In a two-jaw gripper one slide is driven, and its rack turns a pinion that moves the other slide. Design the driven slide's rack.

Datum: pinion axis, seen from the front; y to the right, z up.

- Pinion: acetal, module 1, 20 teeth, 20° pressure angle, 11 mm wide. Your rack meshes over its top.
- The slide's face lies behind the rack, with M3 threads at (-25.5,-18) and (-35,-18). The heads must be flush.
- The slide moves 12 mm to the left from the shut position.
- The other rack runs under the pinion, and its end is at y -18 when shut; it moves right.
- An inductive sensor sits above z 17, from y -20 to 20, and tells open from shut by your rack. There is a floor below z -28 and a wall at y -56. A 6.5 mm corner radius joins that wall to the front wall, 12 mm ahead of the slide's face. The rack may be 11 mm thick.

If one jaw jams, the teeth see 110 N. No grease near wafers. Sixty a year.

The screws sit low on the left and the mesh is on top, so the rack is an L that reaches over the pinion. I mill it from stainless 303 flat bar and then cut the teeth. It runs dry on the acetal pinion, and needs no plating that could wear off.

The upright runs from y -40 to -20. That leaves 2 mm to the other rack when shut, and 4 mm to the wall when open, but only 0.5 mm to the rounded corner in front. Its inside corner has a 3.5 mm radius, which a 6 mm cutter leaves.

The arm reaches to y 18, with its tooth tips at z 9 and its back at z 16, 1 mm under the sensor. Its end stands at y 18 when shut and at y 6 when open, both within the sensor's length. Eight gaps from y -6.3 to 15.7 keep the mesh over the whole 12 mm.

Above the tooth roots 4.75 mm of steel remains. With 110 N at the open end of travel, the stress there is about 30 MPa. The 11 mm thickness matches the pinion and holds two flush M3 heads.

The part in CadQuery (millimetres):

```python
"""Near rack."""

from math import pi, radians, tan
import cadquery as cq

CLEARANCE = {3: 3.4}
SUNK_HEAD = 2.24  # ISO 10642, in thread diameters
INSIDE_R = 3.5  # inside corners that a 6 mm cutter leaves
PINION_Z = -37
ROD_Z = -55
RACK_SCREWS = (25.5, 35)
MODULE = 1
PINION_TEETH = 20
BACKLASH = 0.1
RACK_T, RACK_BACK, RACK_END, RACK_TIP = 11, 7, 40, 18
RACK_GAPS = range(-2, 6)

PINION_R = MODULE * PINION_TEETH / 2


def make_near_rack():
    """Drawn as seen from the front, about the pinion's axis. It reaches over the pinion."""
    low, tips = ROD_Z - 6 - PINION_Z, PINION_R - MODULE
    lean, half = tan(radians(20)), (pi * MODULE / 2 + BACKLASH) / 2
    crook = (-RACK_TIP - 2, tips)

    piece = (
        cq.Workplane("XY")
        .polyline([
            (-RACK_END, low), (crook[0], low), crook, (RACK_TIP, tips),
            (RACK_TIP, tips + RACK_BACK), (-RACK_END, tips + RACK_BACK),
        ])
        .close()
        .extrude(RACK_T)
        .edges("|Z")
        .edges(cq.selectors.NearestToPointSelector((*crook, RACK_T / 2)))
        .fillet(INSIDE_R)
    )

    gap = (
        cq.Workplane("XY")
        .polyline([
            (-half - lean * MODULE, -MODULE),
            (half + lean * MODULE, -MODULE),
            (half - 1.25 * lean * MODULE, 1.25 * MODULE),
            (-half + 1.25 * lean * MODULE, 1.25 * MODULE),
        ])
        .close()
        .extrude(RACK_T)
    )
    for k in RACK_GAPS:
        piece = piece.cut(gap.translate((k * pi * MODULE, PINION_R, 0)))

    return (
        piece.faces(">Z")
        .workplane(origin=(0, 0, 0))
        .pushPoints([(-y, ROD_Z - PINION_Z) for y in RACK_SCREWS])
        .cskHole(CLEARANCE[3], SUNK_HEAD * 3, 90)
    )


result = make_near_rack()
```
